On the nose of a welding robot's wrist, a crossed roller bearing of 50 x 80 x 13 mm carries the tool flange, and this part holds it. The bearing's split outer ring must be clamped endwise. Taking its rear face as zero, it rests on a flat plate there; the flange's 80 mm disc begins at 15.3 mm and its tool face, at 25 mm, must stand free. An 80 x 88 x 4 mm lip seal runs on that disc. Seven M3 screws on a 96 mm circle, every 45 degrees except at the top, go through the plate into a wrist 104 mm across. Two 3 mm dowels on the same circle, 22.5 degrees below the horizontal, stand 5.2 mm proud of the plate. A dot on the flange needs a zero mark at the top. Moments reach 49 N m, amid spatter and dust. We build 300 yearly.

Bearing and seal need concentric seats, so this is a turned ring, in aluminium to spare the wrist's drives. It is 104 mm across, flush with the wrist.

The bearing's pocket is 12.8 mm deep for a 13 mm ring. The housing therefore stands 0.2 mm off the plate, and its screws press on the split ring instead of on the plate. A 2 mm lip with a 72 mm bore holds the ring's front. The pocket is 80.03 mm wide, which leaves room for retaining compound.

In front of the lip, an 88 mm seat takes the seal. The ring ends at 19 mm, 6 mm behind the tool face.

Screw heads are sunk 3.2 mm, so that none stands proud. Their counterbores open toward the torch and still catch spatter, so they must be filled with silicone once the screws are tight. The dowel holes are reamed 3.02 mm, so the housing slips on and off yet returns to its place. A 6 mm notch, 2 mm deep, marks zero where there is no screw.

The part in CadQuery (millimetres):

```python
"""Flange bearing housing. The bearing's rear face, the brief's zero, lies at z = 75; z points toward the tool face, and +y is the top."""

import math
import cadquery as cq

FLANGE_X = 100
LEAD_IN = 0.5
BOND = 0.03
CLEAR = {3: 3.4, 4: 4.5, 5: 5.5, 6: 6.6, 8: 9, 10: 11, 12: 13.5, 14: 15.5, 16: 18}


def polar(r, angle, centre=(0, 0)):
    return centre[0] + r * math.cos(math.radians(angle)), centre[1] + r * math.sin(math.radians(angle))


FLANGE_SEAL = (80, 88, 4)
ZERO_D = 6  # width of the notch that the flange's dot faces at zero
WRIST_R = 52
ROLLER_BEARING = (50, 80, 13)
BEARING_X = 75
NOSE_SCREWS = [polar(48, angle) for angle in range(135, 406, 45)]
NOSE_DOWELS = [polar(48, angle) for angle in (202.5, 337.5)]
DOWEL_SLIP_HOLE = 3.02  # the housing slips over its standard dowels: a stock oversize reamer

BEARING_END = BEARING_X + ROLLER_BEARING[2]
NOSE_START, NOSE_END = BEARING_X + 0.2, FLANGE_X - 6  # the housing stands off the front plate, so its screws clamp the bearing's split outer ring
NOSE_SEAT = NOSE_END - 3.2

bearing_r = (ROLLER_BEARING[1] + BOND) / 2
lip_r = 72 / 2
seal_r = FLANGE_SEAL[1] / 2
seal_floor = NOSE_END - FLANGE_SEAL[2]

# the turned piece: (radius, z), with a lead-in chamfer at each free corner
part = (
    cq.Workplane("XZ")
    .polyline([
        (WRIST_R - LEAD_IN, NOSE_START),
        (WRIST_R, NOSE_START + LEAD_IN),
        (WRIST_R, NOSE_END - LEAD_IN),
        (WRIST_R - LEAD_IN, NOSE_END),
        (seal_r + LEAD_IN, NOSE_END),
        (seal_r, NOSE_END - LEAD_IN),
        (seal_r, seal_floor),
        (lip_r + LEAD_IN, seal_floor),
        (lip_r, seal_floor - LEAD_IN),
        (lip_r, BEARING_END + LEAD_IN),
        (lip_r + LEAD_IN, BEARING_END),
        (bearing_r, BEARING_END),
        (bearing_r, NOSE_START + LEAD_IN),
        (bearing_r + LEAD_IN, NOSE_START),
    ])
    .close()
    .revolve(360, (0, 0, 0), (0, 1, 0))
)

# screw holes and screw heads
part = (
    part.copyWorkplane(cq.Workplane("XY", origin=(0, 0, NOSE_END)))
    .pushPoints(NOSE_SCREWS)
    .cboreHole(CLEAR[3], 6, NOSE_END - NOSE_SEAT)
)

# dowel holes
dowel_holes = (
    cq.Workplane("XY", origin=(0, 0, NOSE_START))
    .pushPoints(NOSE_DOWELS)
    .circle(DOWEL_SLIP_HOLE / 2)
    .extrude(6)
)

# zero notch
zero_notch = (
    cq.Workplane("XY", origin=(0, WRIST_R, NOSE_END))
    .rect(ZERO_D, 2 * ZERO_D)
    .extrude(-2)
    .edges("|Z")
    .fillet(2.5)
)

result = part.cut(dowel_holes).cut(zero_notch)
```
